- Presses the inner pad of a hydraulic disc brake.
- Datum: floor of the cylinder. Bore 31.75 mm, mouth at 36 mm.
- Square rubber seal in a groove from 26.3 to 30.5 mm, 30.8 mm inside when free. Wiper from 32.3 to 34.5 mm, 30.9 mm inside when free.
- Back of a new inner pad at 38.35 mm. The piston must be able to retreat 2 mm from there, and follow the pad 7.8 mm outward as the linings wear. Where the piston meets it, the pad's steel plate reaches only 13 mm above the piston's axis and 13.5 mm below it.
- The floor has a 5.5 mm feed hole 11.7 mm off the axis and a 2 mm bleed hole at its edge. Neither may be shut off.
- 10.3 MPa, so 8.16 kN.
- DOT 3 or 4 fluid behind, brake dust and water in front.
- 30,000 a year.

A cup turned from 6061-T6 bar, closed toward the fluid. Its length, 38.35 - 2 = 36.35 mm, gives the retreat asked for. Fully out, its full diameter still starts 14 mm behind the seal groove.

The outside is 31.66 mm, 0.09 mm under the bore; hard anodising takes up about 0.04 mm of that and gives the seals a hard, corrosion-resistant surface. The inside is bored to 25 mm to save mass. The 3.3 mm wall overhangs the pad's plate a little above and below; the rest of its end, about 204 mm², presses the plate with about 40 MPa, which is light for aluminium.

A 12 mm pip, 0.5 mm high, meets the cylinder floor first. It lies inside both holes, so fluid reaches the face around it even with the piston home.

The rear edge tapers to 30.46 mm, smaller than either free ring, so the piston enters both without cutting them. The front edge has a 0.5 mm chamfer.

CAD program (FreeCAD, mm):

```python
"""Piston. A cup, closed toward the fluid at z = 0, with a lead-in for the seal.

BRACKET_Y, the near face of the bracket that carries the pads, and BORE_FLOOR are measured from the caliper's back face, 19 mm behind the cylinder floor.
"""

import FreeCAD as App
import Part
from FreeCAD import Vector

BRACKET_Y = 49
BRACKET_T = 6.35
PAD_PLAY = 2  # between bracket and inner pad, for the scatter of the disc's place
BRACKET_BACK = BRACKET_Y + BRACKET_T
INNER_PAD = BRACKET_BACK + PAD_PLAY
BORE = 31.75
BORE_FLOOR = 19
PISTON_D, PISTON_BORE, PISTON_FLOOR = BORE - 0.09, 25, 5.5  # anodising takes up 0.04 of the play
PIP_D, PIP_H = 12, 0.5  # keeps the piston off the feed and bleed holes
PISTON_HOME = PAD_PLAY  # from its place with new pads back to the floor
PISTON_L = INNER_PAD - BORE_FLOOR - PISTON_HOME

PISTON_SKIRT = [(PISTON_D / 2 - 0.5, PISTON_L), (PISTON_D / 2, PISTON_L - 0.5), (PISTON_D / 2, PIP_H + 1.6), (PISTON_D / 2 - 0.6, PIP_H)]

points = [(0, 0), (0, PISTON_L), *PISTON_SKIRT, (PIP_D / 2, PIP_H), (PIP_D / 2, 0), (0, 0)]
profile = Part.Face(Part.makePolygon([Vector(x, 0, z) for x, z in points]))
body = profile.revolve(Vector(0, 0, 0), Vector(0, 0, 1), 360)
bore = Part.makeCylinder(PISTON_BORE / 2, PISTON_L - PISTON_FLOOR, Vector(0, 0, PISTON_FLOOR))

result = body.cut(bore)
Part.show(result)
```
